In a server's front, a removable grille comes down over a cage for expansion cards. A long seam remains between them and would leak radio noise. This part bridges it electrically.

Heights are from the top of the cage's flange, depths from its front edge:
- The flange is 1.0 mm steel, 10 mm deep.
- It has eleven slots at 6.28 mm pitch, each 4.4 mm wide and open from 0 to 2 mm depth.
- The grille's foot is flat, 0.8 mm above the flange, and reaches 17 mm back.
- Contact is needed at each slot's position, with the grille lowered from above.
- The part must stay on the cage while the grille is off, and go on without tools or glue.
- Dry air at up to about 55 °C.
- 3,000 a year.

A gap of 0.8 mm with many contact points calls for a thin spring strip. I use 0.1 mm stainless spring steel, formed in a progressive die.

Eleven fingers, each 4 mm wide, hang on one spine that lies flat on the flange. The spine is 2.4 mm wide, so the strip is handled as one piece. Each finger's front end goes down through its slot and back under the flange. There it dips 0.4 mm and rises again, so its tip presses on the underside and clips the strip to the sheet.

The rear end of each finger leaves the flange 6 mm behind the front edge and rises over 3.5 mm of depth to meet the grille's foot. It slopes up towards the rear, so the descending grille simply presses it down. Bends have an inside radius of 0.6 mm, six times the thickness, which spares the hard strip from cracking.

The rear ends stand 1.3 mm above the flange, so the grille presses them down by 0.5 mm. The gap between two folded sheets can easily vary by 0.3 mm. Ends 0.9 mm high would be squeezed by only 0.1 mm, and some would then miss the foot. At 1.3 mm, 0.2 mm of squeeze is left at a gap of 1.1 mm.

Before it is fitted, the clip's tip rises 0.2 mm above the level of the flange's underside. A rise of 0.04 mm would be too slack, since 1.0 mm sheet can be thinner by more than that, and the strip could slide off forwards while the grille is off. Behind the tip, the end turns down again to 0.2 mm below that level, so that it slips under the slot's edge by hand.

CAD program (FreeCAD, mm):

```python
"""Low fingers. It clips over the rear edges of the cage's slots, and its fingers press on the grille.

The top of the cage's flange is at z = 44.4 and its front edge at y = 2; y runs to the rear.
"""

import FreeCAD as App
import Part
from FreeCAD import Vector


def row(first, pitch, count):
    return [first + pitch * k for k in range(count)]


T = 1.0
FOIL = 0.1
GRILLE_FOOT = 45.2
CAGE_TOP = 44.4
FINGER_W, FINGER_PITCH = 4, 6.28
SQUEEZE = 0.5  # of the fingers' rear ends, with the grille's foot at its nominal height
LOW = dict(y=2, fingers=row(-117.5, FINGER_PITCH, 11))


def left_of(line, t):
    """The line moved to its left by t, with mitred corners."""
    directions = [(b - a).normalize() for a, b in zip(line, line[1:])]
    lefts = [Vector(0, -d.z, d.y) for d in directions]
    return [p + (a + b) * (t / (1 + a.dot(b))) for p, a, b in zip(line, lefts[:1] + lefts, lefts + lefts[-1:])]


def edges_at(shape, points):
    """The shape's edges along x whose middles are at these points."""
    return [min(shape.Edges, key=lambda e: e.CenterOfMass.distanceToPoint(p)) for p in points]


cage = LOW

y, xs, under = cage["y"], cage["fingers"], CAGE_TOP - T

# One finger, centred on x = 0. It starts with the clip's lead-in and tip; the tip's bend rounds its 0.23 down to 0.2
line = [
    Vector(0, y + 5.5, under - 0.2),
    Vector(0, y + 4.5, under + 0.23),
    Vector(0, y + 1.4, under - 0.45),
    Vector(0, y + 1.4, CAGE_TOP),
    Vector(0, y + 6, CAGE_TOP),
    Vector(0, y + 9.5, GRILLE_FOOT + SQUEEZE - FOIL),
]
left = left_of(line, FOIL)
profile = Part.Face(Part.makePolygon(line + left[::-1] + line[:1]))
finger = profile.extrude(Vector(FINGER_W, 0, 0)).translated(Vector(-FINGER_W / 2, 0, 0))
# insides of the bends, then their outsides
finger = finger.makeFillet(6 * FOIL, edges_at(finger, [left[1], line[2], line[3], left[4]]))
finger = finger.makeFillet(7 * FOIL, edges_at(finger, [line[1], left[2], left[3], line[4]]))

# The strip that joins the fingers
strip = Part.makeBox(
    xs[-1] - xs[0] + FINGER_W, 2.4, FOIL, Vector(xs[0] - FINGER_W / 2, y + 2.8, CAGE_TOP)
)

result = strip.multiFuse([finger.translated(Vector(x, 0, 0)) for x in xs]).removeSplitter()
Part.show(result)
```
